This piece joins a rover's wheel hub to its reduction gear. Datum is the gear's output face, with distances outward.

The output is 118 mm across, with a 55.2 mm bore, and has twelve M6 threads on an 88 mm circle. In that bore turns the gear's input shaft, itself hollow to 46 mm, which ends at -1 mm. The gear's fixed case, 140 mm across, ends at -3 mm. The hub has a 30 mm centre bore ending at 40 mm, and a flat seat at 18 mm. Eight M8 screws come through it on a 52 mm circle and reach 16.5 mm past its seat. It also has holes for two 8 mm dowels on a 60 mm circle, midway between screws and 11 mm deep. Behind its seat the hub is hollowed to 130 mm across.

The wheel passes 480 N m at most and carries 1.5 kN. The hub comes off often, by hand tools, in dusty surroundings. Four a year.

The wheel must come off often and return true, so centring, driving and clamping are kept apart. A 30 mm nose, 20 mm long, guides the hub on. Two dowels drive it: 480 N m / (2 x 0.030 m) = 8 kN each, which over 10 mm of an 8 mm pin is 100 MPa on the hole. Eight M8 screws clamp.

Threads used again and again, and tight dowel seats, call for steel: 42CrMo4.

Toward the gear, a 126 mm flange has a lip 2.5 mm deep that fits over the 118 mm output and centres on it. The flange is 8 mm thick. M6 heads on it end at 14 mm, 4 mm short of the hub's seat, and just clear the 76 mm boss that carries the seat. The middle closes the gear's bore, with the hub on or off. M8 holes right through would let dust into the gear each time the hub comes off, so they are blind, drilled 15 mm deep from the seat and threaded for 12.5 mm. That leaves a floor of 3 mm, and 1 mm under the drill's point. The dowel holes do go through, but their tight dowels stay in them. The hub's designer is asked for screws 5 mm shorter: those that reach 16.5 mm past the seat would jam in the holes before they clamp the hub, and the shorter ones still have 11.5 mm of thread in steel.

It is turned with the gear side first, then drilled in a jig.

The model, in FreeCAD:

```python
"""Output shaft."""

import math

import FreeCAD as App
import Part
from FreeCAD import Vector

CLEAR = {3: 3.4, 4: 4.5, 5: 5.5, 6: 6.6, 8: 9, 10: 10.5}
TIGHT = 0.02  # a dowel's hole is so much under size
PILOT_H = 2.5
DRIVE_UNIT = dict(od=175, flange=14, pcd=158, body=140, depth=40, out=30, low=48, bore=46, shaft=55, face=118, face_pcd=88, screw=6, end=64, end_pcd=55, ratio=100)
OUTPUT_D, OUTPUT_T, OUTPUT_BOSS, OUTPUT_NOSE = 126, 8, (76, 18), (30, 38)
HUB_SCREW_R = 26
HUB_THREAD = (12.5, 15)  # depths of the M8 thread and of its core hole, from the hub's seat
HUB_DOWEL = (8, 20)
HUB_DOWEL_R = 30


def turned(*outline):
    """A section of (radius, z) points, to be revolved about z."""
    points = [Vector(r, 0, z) for r, z in outline]
    return Part.Face(Part.makePolygon(points + points[:1]))


def output_section():
    r, pilot, (boss, seat), (nose, end) = OUTPUT_D / 2, DRIVE_UNIT["face"] / 2, OUTPUT_BOSS, OUTPUT_NOSE
    return [(0, end), (nose / 2 - 1, end), (nose / 2 - 0.015, end - 1), (nose / 2 - 0.015, seat), (boss / 2, seat), (boss / 2, OUTPUT_T), (r, OUTPUT_T), (r, -PILOT_H),
            (pilot + 0.5, -PILOT_H), (pilot, 0.5 - PILOT_H), (pilot, 0), (0, 0)]


def polar(radius, count, z, start=0):
    """Points evenly spaced on a circle about z."""
    angles = [math.radians(start + i * 360 / count) for i in range(count)]
    return [Vector(radius * math.cos(a), radius * math.sin(a), z) for a in angles]


shaft = turned(*output_section()).revolve(Vector(0, 0, 0), Vector(0, 0, 1), 360)

seat = OUTPUT_BOSS[1]
thread, core = HUB_THREAD
holes = [Part.makeCylinder(CLEAR[6] / 2, OUTPUT_T + 2, p) for p in polar(DRIVE_UNIT["face_pcd"] / 2, 12, -1)]
# blind, to keep dust out of the gear
holes += [Part.makeCylinder(3.375, core, p) for p in polar(HUB_SCREW_R, 8, seat - core)]
holes += [Part.makeCylinder(4, thread, p) for p in polar(HUB_SCREW_R, 8, seat - thread)]
holes += [Part.makeCylinder((HUB_DOWEL[0] - TIGHT) / 2, seat + 2, p) for p in polar(HUB_DOWEL_R, 2, -1, 22.5)]

result = shaft.cut(holes)
Part.show(result)
```
